A band saw needs the upright that joins its two wheel housings. Datum: floor under the stand's middle, x right, y back, z up.

It stands on a base at z 523, left edge x -262, and ends at 1,806. A flat plate at x -160 closes its right side from y -127.5 to -12.5 and carries both housings. The blade pulls the axles, at x 25, together with 1,764 N.

Front, y -130: M4 hinge screws at x -173, 12.5 mm either side of z 622, 846, 1,482 and 1,715; switch box 64 wide at (-197, 1,035), M4 on 44 x 99. Back, y -10: panel at (-197, 1,063), M4 on 48 x 290, with a 45 mm contactor; key rack, M4 at x -201 and -173, z 1,300. Left: M6 peg at y -91, z 1,643.

Dusty rooms; 1,500 a year.

The blade load acts well outside the upright, so bending decides the section. I fold three sides of a box from 2.5 mm S235 sheet; the flat plate makes the fourth. Until that is welded on, the inside is open for fitting nuts.

The box is 120 mm deep, 90 mm wide at the foot and 61 mm at the top, because only the lower half needs a face for the 64 mm switch box. At the switch the load acts 224 mm from its middle: 1,764 N x 0.224 m = 395 N m. The side walls stand 76 mm apart, so bending puts 5,200 N on each, pulling the left one and pressing the flat plate. The load itself presses each with another 880 N, so the plate carries the most: 6,080 N, or 21 MPa over 115 x 2.5 mm.

The front opening, 40 x 84 mm, lets the switches in. The back one, 50 x 272 mm, passes the contactor with 2.5 mm on each side. Screws go into weld nuts, as nobody can hold a nut inside. The left wall has a shallow groove.

CAD program (FreeCAD, mm):

```python
"""Column."""

from math import sin, tan
import FreeCAD as App
import Part
from FreeCAD import Vector

PILOT = {4: 6, 5: 7, 6: 8, 8: 10.5}  # holes that centre DIN 929 weld nuts
STAND_H = 498
BASE_H = 25
BASE_TOP = STAND_H + BASE_H
WALL = 2.5
FRONT = -130
COLUMN_X, COLUMN_FOOT_X, COLUMN_BACK, COLUMN_TOP, COLUMN_LEAN = -160, -250, -10, 1806, 1.3
GROOVE_Y, GROOVE_W, GROOVE_DEEP = -66, 34, 10
HOLDER_X = -187
HOLDER_Z = 1300
HOLDER_SCREW_XS = (-14, 14)
HINGE_X = -159
HINGE_ZS = (1715, 1482, 846, 622)
HINGE_HOLE_X = 14
HINGE_HOLE_ZS = (-12.5, 12.5)
SWITCH_X = -197
SWITCH_Z = 1035
SWITCH_SCREWS = [(x, z) for x in (-22, 22) for z in (-49.5, 49.5)]
PLATE_X = -197
PLATE_Z = 1010
PLATE_ENDS = (-100, 206)
PLATE_OPENING = 50
PLATE_SCREWS = [(x, z) for x in (-24, 24) for z in (PLATE_ENDS[0] + 8, PLATE_ENDS[1] - 8)]
PEG_Y = -91
PEG_Z = 1643


def outline(corners):
    """A closed face through corners (u, v, radius)."""
    points, ends, edges = [Vector(u, v, 0) for u, v, r in corners], [], []
    for k, p in enumerate(points):
        r = corners[k][2]
        back, on = (points[k - 1] - p).normalize(), (points[(k + 1) % len(points)] - p).normalize()
        half = back.getAngle(on) / 2
        middle = p + (back + on).normalize() * (r / sin(half) - r)
        ends.append((p + back * (r / tan(half)), middle, p + on * (r / tan(half))))
    for k, (start, middle, end) in enumerate(ends):
        edges.append(Part.LineSegment(ends[k - 1][2], start).toShape())
        if corners[k][2]:
            edges.append(Part.Arc(start, middle, end).toShape())
    return Part.Face(Part.Wire(edges))


def block(x0, x1, y0, y1, z0, z1):
    return Part.makeBox(x1 - x0, y1 - y0, z1 - z0, Vector(x0, y0, z0))


def window(x, z, w, h, r, a, b):
    """A cutter with rounded corners, centred on (x, z), from a to b along y."""
    box = block(x - w / 2, x + w / 2, a, b, z - h / 2, z + h / 2)
    return box.makeFillet(r, [e for e in box.Edges if e.BoundBox.YLength > (b - a) / 2])


def drill(places, d, a, b):
    """Cutters for holes at (x, z), from a to b along y."""
    return [Part.makeCylinder(d / 2, b - a, Vector(x, a, z), Vector(0, 1, 0)) for x, z in places]


def folded(path, t, r):
    """Section of a sheet that lies left of a path, bent with inside radius r."""
    points, near, far = [Vector(x, y, 0) for x, y in path], [], []
    ways = [(q - p).normalize() for p, q in zip(points, points[1:])]
    for k, p in enumerate(points):
        a, b = ways[max(k - 1, 0)], ways[min(k, len(ways) - 1)]
        q = p + Vector(-a.y - b.y, a.x + b.x, 0) * (t / (1 + a.dot(b)))
        hand = a.cross(b).z
        radii = (0, 0) if abs(hand) < 1e-9 else (r + t, r) if hand > 0 else (r, r + t)
        near.append((p.x, p.y, radii[0]))
        far.append((q.x, q.y, radii[1]))
    return near + far[::-1]


FRONT_NUTS = [*((HINGE_X - HINGE_HOLE_X, z + dz) for z in HINGE_ZS for dz in HINGE_HOLE_ZS), *((SWITCH_X + x, SWITCH_Z + z) for x, z in SWITCH_SCREWS)]
BACK_NUTS = [*((PLATE_X + x, PLATE_Z + z) for x, z in PLATE_SCREWS), *((HOLDER_X + x, HOLDER_Z) for x in HOLDER_SCREW_XS)]
COLUMN_FACE = App.Placement(Vector(COLUMN_FOOT_X, 0, BASE_TOP), App.Rotation(Vector(0, 1, 0), COLUMN_LEAN))


def column_path(left, right):
    return [(right, COLUMN_BACK), (left, COLUMN_BACK), (left, GROOVE_Y + GROOVE_W / 2), (left + GROOVE_DEEP, GROOVE_Y),
            (left, GROOVE_Y - GROOVE_W / 2), (left, FRONT), (right, FRONT)]


p = outline(folded(column_path(0, 100), WALL, 3)).extrude(Vector(0, 0, COLUMN_TOP + 10))
p = p.translated(Vector(0, 0, -10)).transformed(COLUMN_FACE.toMatrix())
p = p.common(block(COLUMN_FOOT_X - 10, COLUMN_X, FRONT - 10, 0, BASE_TOP, COLUMN_TOP))

cutters = drill(FRONT_NUTS, PILOT[4], FRONT, FRONT + WALL)
cutters.append(window(SWITCH_X, SWITCH_Z, 40, 84, 3, FRONT, FRONT + WALL))
cutters.append(window(PLATE_X, PLATE_Z + sum(PLATE_ENDS) / 2, PLATE_OPENING, PLATE_ENDS[1] - PLATE_ENDS[0] - 34, 3, COLUMN_BACK - WALL, COLUMN_BACK))
cutters += drill(BACK_NUTS, PILOT[4], COLUMN_BACK - WALL, COLUMN_BACK)
peg_hole = Part.makeCylinder(PILOT[6] / 2, WALL, Vector(0, PEG_Y, PEG_Z - BASE_TOP), Vector(1, 0, 0))
cutters.append(peg_hole.transformed(COLUMN_FACE.toMatrix()))

result = p.cut(cutters)
Part.show(result)
```
